Three things meet at the bottom of a robot's arm: the arm itself, the wrist's body below it, and an air cylinder beside the arm that turns the wrist. This part joins them.

Datum: the pivot's middle, seen from above; x away from the tool, y along the pivot.

- Arm: 60 × 90 mm, centred at x 8, y −50; four M6 threads in its end, 46 × 76 mm.
- Body: top face from x −50 to 54 and y −100 to 100.
- Cylinder: 113.5 mm square, centred at x 33, y 57, on four M8 screws from above, 89 mm square. Its 25 mm rack passes down into the body.
- The cylinder pushes with 3.9 kN against the body. The 35 kg load adds 71 N·m at the arm.
- The body comes off for service and must return to the same place.
- It travels with the arm. 120 a year.

All three mating faces are level, so a flat plate does it: 12 mm 6061, milled to an outline that covers the body and steps out to x 89.75 under the cylinder. Steel would weigh nearly three times as much at the worst place on the arm.

The order of assembly sets the screws. Four M6 go up into the arm from below first. Six M6 then go down into the body from above, all outside the arm's footprint. Two of them end up under the cylinder, so every head is sunk 6.5 mm and the cylinder sits flat. The cylinder's push tries to part plate and body; the two nearest screws take about 1.7 kN each, which M6 carries easily.

The cylinder's M8 screws get threads through the full 12 mm, one and a half diameters. A 28 mm hole gives the rack 1.5 mm all round.

Two 6.02 mm holes, 90 mm apart, slip over 6 mm dowels in the body, which bring it back in place after service. The plate is anodised with these two holes plugged: a film 0.01 mm thick would narrow them to 6.01 mm, and an m6 dowel can measure 6.012 mm.

The model, in CadQuery:

```python
"""Wrist head."""

import cadquery as cq

CLEAR = {3: 3.4, 4: 4.5, 5: 5.5, 6: 6.6, 8: 9, 10: 11}
HEAD = {3: 5.5, 4: 7, 5: 8.5, 6: 10, 8: 13}
DOWEL = 6
SLIP = 0.02
DOWEL_SLIP = DOWEL + SLIP  # the dowels are tight in the body, and slip into this plate
GUIDE_H, SMALL_GUIDE_H = 40, 30
CARRIAGE_Y, PLATE_T = -570, 15
BEAM_NOSE = -300
HOLDER_FACE = BEAM_NOSE - PLATE_T
STAGE_D = 60
STAGE1_X = HOLDER_FACE - GUIDE_H - STAGE_D / 2
STAGE2_X = STAGE1_X - STAGE_D - SMALL_GUIDE_H
PORT_X = 23
PORT2_Y = 38
PIVOT = (-483, -520, 367)
WRIST_X = (-50, 54)
WRIST_L = 200
WRIST_Z = (-47, 78)
WRIST_HEAD_T = 12
WRIST_SCREWS, WRIST_DOWELS = [(-37, -85), (-37, 0), (-37, 85), (46, -50), (46, 22), (46, 90)], [(-37, -45), (-37, 45)]
MODULE = 2
PINION_TEETH = 25
PINION_Y = 57
PINION_R = MODULE * PINION_TEETH / 2
RACK_D = 25
RACK_OFF = 8
RACK_X = PINION_R + RACK_OFF
FLIP_W = 113.5
FLIP_HOLES = 89


def counterbore(places, d):
    return places.cboreHole(CLEAR[d], HEAD[d] + 1, d + 0.5)


def make_wrist_head():
    (x0, x1), y, bottom = WRIST_X, WRIST_L / 2, WRIST_Z[1]
    top = bottom + WRIST_HEAD_T
    x2, y1, y2 = RACK_X + FLIP_W / 2, PINION_Y - FLIP_W / 2, PINION_Y + FLIP_W / 2
    head = (
        cq.Workplane("XY", origin=(0, 0, bottom))
        .polyline([(x0, -y), (x1, -y), (x1, y1), (x2, y1), (x2, y2), (x0, y2)])
        .close()
        .extrude(WRIST_HEAD_T)
    )
    head = head.edges("|Z and (<X or <Y)").fillet(3)
    head = head.edges("|Z and >X").fillet(6)
    head = head.edges("|Z").edges(cq.selectors.NearestToPointSelector((x1, y1, bottom + WRIST_HEAD_T / 2))).fillet(10)

    # screws up into the stage, with their heads in the underside
    under = cq.Plane(
        origin=(STAGE2_X - PIVOT[0], CARRIAGE_Y - PIVOT[1], bottom),
        xDir=(1, 0, 0),
        normal=(0, 0, -1),
    )
    head = counterbore(head.copyWorkplane(cq.Workplane(under)).rarray(2 * PORT_X, 2 * PORT2_Y, 2, 2), 6)

    # screws and dowels down into the wrist
    above = cq.Workplane("XY", origin=(0, 0, top))
    head = counterbore(head.copyWorkplane(above).pushPoints(WRIST_SCREWS), 6)
    head = head.copyWorkplane(above).pushPoints(WRIST_DOWELS).hole(DOWEL_SLIP)

    # flip unit: its four screws and the rack's way through
    flip = cq.Workplane("XY", origin=(RACK_X, PINION_Y, top))
    head = head.copyWorkplane(flip).rarray(FLIP_HOLES, FLIP_HOLES, 2, 2).hole(8)
    return head.copyWorkplane(flip).pushPoints([(0, 0)]).hole(RACK_D + 3)


result = make_wrist_head()
```
